A handset frame, 56 x 90 x 9 mm with 7 mm corners, must be held here while a robot drives screws into it with 77 N and 1.2 N m. Positions count from the centre of the plate below, x outward. A pusher, 30 mm wide, comes from outside at 22 mm height or more, presses with 78 N at y = 0 and stops at x = 14; it opens by 8 mm. Its yoke comes as near as x = 49. The plate has 4 mm dowels at (-34, -20) and (24, 0) and M4 threads at x ±32, y ±72. Two 8 mm pads lie beyond y ±36, and an 8 mm bracket begins at x = 38. An operator loads and empties it by hand. 400 a year.

Acetal won't scratch the frame and mills well, so the nest is cut from one block. The pocket is 90.2 mm long for the 90 mm frame and 58 mm wide, and the pusher takes up the 2 mm of play across. Its floor lies at 21 mm, 1 mm below the pusher. The frame stands 2 mm above the 28 mm top.

The pusher's 78 N go into the inner wall. There the block is widened to give 10 mm of wall behind the frame; elsewhere that wall is 2 mm, and only 0.5 mm at its top edge, where the chamfer cuts into it.

A 1.5 mm chamfer leads the frame in, and 24 mm wide ways at both ends let fingers lift it out. A foot fills the space between the pads, so the middle is supported under the bit. One dowel has a round hole and the other a slot. Thin end wings, 7 mm thick, take the four screws.

CAD program (FreeCAD, mm):

```python
"""Nest. The pusher presses the work against the inner wall of its pocket. A chamfer leads the work in, and fingers take it out by its ends."""

import FreeCAD as App
import Part
from FreeCAD import Vector
import math

NEST_DOWELS = [(-34, -20), (24, 0)]
FIXTURE_W = 108
PAD_W, PAD_L, PAD_T, PAD_Y = 90, 50, 8, 61
NEST_H, NEST_BODY, NEST_WING, NEST_SCREW_X, NEST_SCREW_Y = 28, 124, 15, 32, 72
WORK_W = 56
WORK_L = 90
WORK_X = -14
WORK_Z = 21
POCKET_PLAY, POCKET_LEAD_IN, FINGER_W = 0.2, 1.5, 24
BRACKET_X0 = 38
PUSHER_W = 30
CLEAR = {3: 3.4, 4: 4.5, 5: 5.5, 6: 6.6}
COUNTERBORE = {3: 6.5, 4: 8, 5: 9.5, 6: 11}
LEAD_IN = 0.4
DOWEL_IN = 8
DOWEL_PLAY, DOWEL_SLIP = 1, 0.02      # of two dowels, the second stands in a slot: its play along and across
SIDES = (-1, 1)


def slab(x0, x1, y0, y1, z0, z1):
    return Part.makeBox(x1 - x0, y1 - y0, z1 - z0, Vector(x0, y0, z0))


def rounded_rectangle(x, w, l, r, z):
    """A wire centred on (x, 0), at height z."""
    a, b = w / 2, l / 2
    k = r * (1 - math.sqrt(0.5))

    def p(px, py):
        return Vector(x + px, py, z)

    return Part.Wire([
        Part.makeLine(p(r - a, -b), p(a - r, -b)),
        Part.Arc(p(a - r, -b), p(a - k, k - b), p(a, r - b)).toShape(),
        Part.makeLine(p(a, r - b), p(a, b - r)),
        Part.Arc(p(a, b - r), p(a - k, b - k), p(a - r, b)).toShape(),
        Part.makeLine(p(a - r, b), p(r - a, b)),
        Part.Arc(p(r - a, b), p(k - a, b - k), p(-a, b - r)).toShape(),
        Part.makeLine(p(-a, b - r), p(-a, r - b)),
        Part.Arc(p(-a, r - b), p(k - a, k - b), p(r - a, -b)).toShape(),
    ])


def slot_wire(length, width, z):
    """A slot along x, with its length between the centres of its ends."""
    c, r = length / 2, width / 2
    return Part.Wire([
        Part.makeLine(Vector(-c, -r, z), Vector(c, -r, z)),
        Part.Arc(Vector(c, -r, z), Vector(c + r, 0, z), Vector(c, r, z)).toShape(),
        Part.makeLine(Vector(c, r, z), Vector(-c, r, z)),
        Part.Arc(Vector(-c, r, z), Vector(-c - r, 0, z), Vector(-c, -r, z)).toShape(),
    ])


def ream(point, d, depth):
    """Close-fitting hole with a lead-in, up from a point."""
    hole = Part.makeCylinder(d / 2, depth, point)
    return hole.fuse(Part.makeCone(d / 2 + LEAD_IN, d / 2, LEAD_IN, point))


def dowel_slot(point, other, d, depth=DOWEL_IN + 2):
    """Holds a dowel close across, and leaves it play toward the other dowel. It has a lead-in."""
    width = d + DOWEL_SLIP
    slot = Part.Face(slot_wire(DOWEL_PLAY, width, 0)).extrude(Vector(0, 0, depth))
    mouth = Part.makeLoft([slot_wire(DOWEL_PLAY, width + 2 * LEAD_IN, 0), slot_wire(DOWEL_PLAY, width, LEAD_IN)], True, True)
    tool = slot.fuse(mouth)
    tool.Placement = App.Placement(point, App.Rotation(Vector(1, 0, 0), point - other))
    return tool


def dowel_pair(part, points, d, depth):
    """A reamed hole places the piece on its first dowel, and a slot squares it on the second."""
    first, second = points
    part = part.cut(ream(first, d, depth))
    return part.cut(dowel_slot(second, first, d, min(depth, DOWEL_IN + 2)))


def counterbore(part, points, m, depth, sink):
    """Screw holes down from the points."""
    for p in points:
        part = part.cut(Part.makeCylinder(CLEAR[m] / 2, depth, p - Vector(0, 0, depth)))
        part = part.cut(Part.makeCylinder(COUNTERBORE[m] / 2, sink, p - Vector(0, 0, sink)))
    return part


def nest_pocket(z, more=0.0):
    return rounded_rectangle(WORK_X + 1, WORK_W + 2 + 2 * more, WORK_L + POCKET_PLAY + 2 * more, 6 + more, z)


lead_in = POCKET_LEAD_IN

inboard, keel = 2 - FIXTURE_W / 2, PAD_Y - PAD_L / 2 - 0.5
side = PAD_W / 2 - 1

wings = Part.Face(rounded_rectangle(0, PAD_W - 2, 2 * (PAD_Y + PAD_L / 2 - 2), 2, PAD_T))
wings = wings.extrude(Vector(0, 0, NEST_WING - PAD_T))

body = slab(-side, side, -NEST_BODY / 2, NEST_BODY / 2, PAD_T, NEST_H)
body = body.fuse(slab(inboard, inboard + 20, -keel, keel, PAD_T, NEST_H)).removeSplitter()
corners = [e for e in body.Edges
           if abs(e.CenterOfMass.x + side) < 0.1 and abs(abs(e.CenterOfMass.y) - keel) < 0.1]
body = body.makeFillet(5.5, corners)

nest = body.fuse(wings).fuse(slab(inboard, BRACKET_X0 - 2, -keel, keel, 0, PAD_T)).removeSplitter()

nest = nest.cut(Part.makeLoft([nest_pocket(NEST_H - lead_in), nest_pocket(NEST_H, lead_in)], True, True))

pocket = Part.Face(nest_pocket(WORK_Z)).extrude(Vector(0, 0, NEST_H))
pusher_x, pusher_l = WORK_X + WORK_W, WORK_W + 20
pusher = slab(pusher_x - pusher_l / 2, pusher_x + pusher_l / 2, -PUSHER_W / 2 - 1, PUSHER_W / 2 + 1, WORK_Z, WORK_Z + NEST_H)
fingers = slab(WORK_X - FINGER_W / 2, WORK_X + FINGER_W / 2, -NEST_BODY / 2 - 1, NEST_BODY / 2 + 1, WORK_Z, WORK_Z + NEST_H)
nest = nest.cut(pocket.multiFuse([pusher, fingers]).removeSplitter())

nest = dowel_pair(nest, [Vector(x, y, 0) for x, y in NEST_DOWELS], 4, WORK_Z)
nest = counterbore(nest, [Vector(s * NEST_SCREW_X, k * NEST_SCREW_Y, NEST_WING) for s in SIDES for k in SIDES], 4, NEST_WING - PAD_T, 3)

result = nest.removeSplitter()
Part.show(result)
```
